We need the frame that holds a display in a robot's chest, 200 a year. People will touch the screen and bump into it.

Depths run inward from the chest's outer skin at the mid-plane. The chest shell is 2 mm thick and has a window of 128.2 x 180.2 mm with 3.1 mm corner radii. The skin is slightly curved: 72 mm to either side of the middle it has fallen back by about 1 mm.

The display's body is 132 x 184 x 7 mm. Its cover glass, 123.4 x 175.4 mm, stands 5 mm in front of the body and should end level with the skin. The display weighs 230 g and goes in from behind, and its lead leaves from its back. No fastener may show from outside, and the glass's edge must not be the first thing that gets hit.

The frame has to fill the space between a flat display and a curved shell. Printed PA12 gives it a front that follows the curve, at 200 a year without a tool, and it takes the chest's paint.

Its flange is 144 x 196 mm and lies behind the shell with 0.1 mm for adhesive. It overlaps the window by 8 mm all round, about 5,000 mm² of bond. The screen's 230 g is little beside a push on the glass, which pulls the flange off the shell and the display off its lip. A push of 300 N comes to 0.06 MPa on the flange and 0.12 MPa on the lip's 2,500 mm², and a structural adhesive that suits PA12 bears over 1 MPa.

A rim of 127.2 x 179.2 mm stands in the window. It is 1.6 mm wide round the glass and 0.5 mm proud of the skin at the mid-plane, about 1 mm at its sides where the skin falls back, so that a blow meets the rim first. The opening of 124 x 176 mm leaves 0.3 mm round the glass.

The rim has 0.5 mm all round in the window. Printed PA12 strays by about 0.3%, which is 0.5 mm on 180 mm, and paint takes up more: with only 0.1 mm all round, many frames wouldn't go in. The 0.3 mm round the display, in the opening and in its pocket, just covers the stray, so both are masked from the paint.

Behind, a pocket of 132.6 x 184.6 mm and 7 mm deep takes the display's body, which is bonded in against the lip.

CAD program (CadQuery, mm):

```python
"""Screen bezel. Its rim stands in the chest's window, and the screen lies in it from behind.

Drawn in the robot's frame, y backward and z up: the chest's skin at the mid-plane is y = -112, and the window's middle is z = 178."""

import math
import cadquery as cq

GLUE = 0.1
COVER_WALL = 2
# Each row: z, x0, x1, y0, y1, fullness
TORSO = (
    (-15, -100, 100, -98, 112, 4), (-8, -132, 132, -104, 119, 4), (10, -156, 156, -109, 124, 4), (45, -167, 167, -112, 127, 4),
    (110, -171, 171, -112, 127, 4), (190, -171, 171, -112, 127, 4), (240, -178, 178, -112, 127, 4), (275, -193, 193, -112, 127, 4),
    (304, -199, 199, -112, 127, 4), (345, -199, 199, -109, 123, 3.6), (385, -197, 197, -99, 112, 3.3), (406, -188, 188, -90, 103, 3.1),
    (427, -151, 151, -79, 92, 2.8), (442, -108, 108, -67, 81, 2.5), (457, -76, 76, -55, 71, 2.3), (475, -66, 66, -49, 66, 2.1),
    (505, -64, 64, -48, 64, 2),
)
TORSO_STEP, TORSO_POINTS, TORSO_DRAFT = 18, 48, 0.035
SCREEN_W, SCREEN_H, SCREEN_Z, SCREEN_Y = 124, 176, 178, -110
SCREEN_RIM, SCREEN_T = 4, 7
SHELL_POST_Y = 14


def eased(rows, step):
    """Rows at even steps, on curves that pass through the given ones and never overshoot them."""
    spans = [math.hypot(b[0] - a[0], max(abs(v - u) for u, v in zip(a[1:5], b[1:5]))) for a, b in zip(rows, rows[1:])]
    rates = [[(v - u) / h for u, v in zip(a, b)] for a, b, h in zip(rows, rows[1:], spans)]
    slopes = [rates[0], *([2 * p * q / (p + q) if p * q > 0 else 0 for p, q in zip(a, b)] for a, b in zip(rates, rates[1:])), rates[-1]]
    result, count = [], round(sum(spans) / step)
    for i in range(count + 1):
        s, k = i * sum(spans) / count, 0
        while k < len(spans) - 1 and s > spans[k]:
            s, k = s - spans[k], k + 1
        t, h = s / spans[k], spans[k]
        ends = zip(rows[k], rows[k + 1], slopes[k], slopes[k + 1])
        result.append([(1 - t) ** 2 * ((1 + 2 * t) * a + t * h * p) + t * t * ((3 - 2 * t) * b + (t - 1) * h * q) for a, b, p, q in ends])
    return result


def girth(row):
    """Points round one section: fullness 2 is an ellipse, 6 nearly square."""
    z, x0, x1, y0, y1, fullness = row
    for k in range(TORSO_POINTS):
        angle = math.tau * (k / TORSO_POINTS + 0.125)
        c, s = math.cos(angle), math.sin(angle)
        r = (abs(c) ** fullness + abs(s) ** fullness) ** (-1 / fullness)
        y = (y1 if s > 0 else -y0) * r * s
        yield cq.Vector((x0 + x1) / 2 + ((x1 - x0) / 2 - TORSO_DRAFT * (abs(y) - SHELL_POST_Y - 3)) * r * c, y, z)


def skin(wall):
    """The room inside the torso's smooth solid, a wall's thickness in."""
    net = [list(girth(row)) for row in eased(TORSO, TORSO_STEP)]
    inner = []
    for below, ring, above in zip(net[:1] + net, net, net[1:] + net[-1:]):
        normals = [(after - before).cross(b - a).normalized() for before, after, a, b in zip(ring[-1:] + ring, ring[1:] + ring, below, above)]
        inner.append([p - n * wall for p, n in zip(ring, normals)])
    bottom, top = TORSO[0][0] - 0.3, TORSO[-1][0] + 0.3
    inner[0] = [cq.Vector(p.x, p.y, bottom) for p in inner[0]]
    inner[-1] = [cq.Vector(p.x, p.y, top) for p in inner[-1]]
    wires = [
        cq.Wire.assembleEdges([cq.Edge.makeSpline(ring, periodic=True, parameters=list(range(len(ring) + 1)))])
        for ring in inner
    ]
    return cq.Workplane(obj=cq.Solid.makeLoft(wires))


def screen_block(y, depth, margin, radius=0):
    """The screen's outline with a margin round it, extruded forward from y."""
    block = (
        cq.Workplane("XZ", origin=(0, y, SCREEN_Z))
        .rect(SCREEN_W + 2 * margin, SCREEN_H + 2 * margin)
        .extrude(depth)
    )
    return block.edges("|Y").fillet(radius) if radius else block


result = (
    screen_block(SCREEN_Y + SCREEN_T + 3, 20, SCREEN_RIM + 6, 6)
    .intersect(skin(COVER_WALL + GLUE))
    .union(screen_block(SCREEN_Y + 3, 5.5, 1.6, 2.6))  # 0.5 clear of the window all round, for the print's stray and paint
    .cut(screen_block(SCREEN_Y + SCREEN_T + 3, SCREEN_T, SCREEN_RIM + 0.3))
    .cut(screen_block(SCREEN_Y + 3, 10, 0, 1.5))
)
```
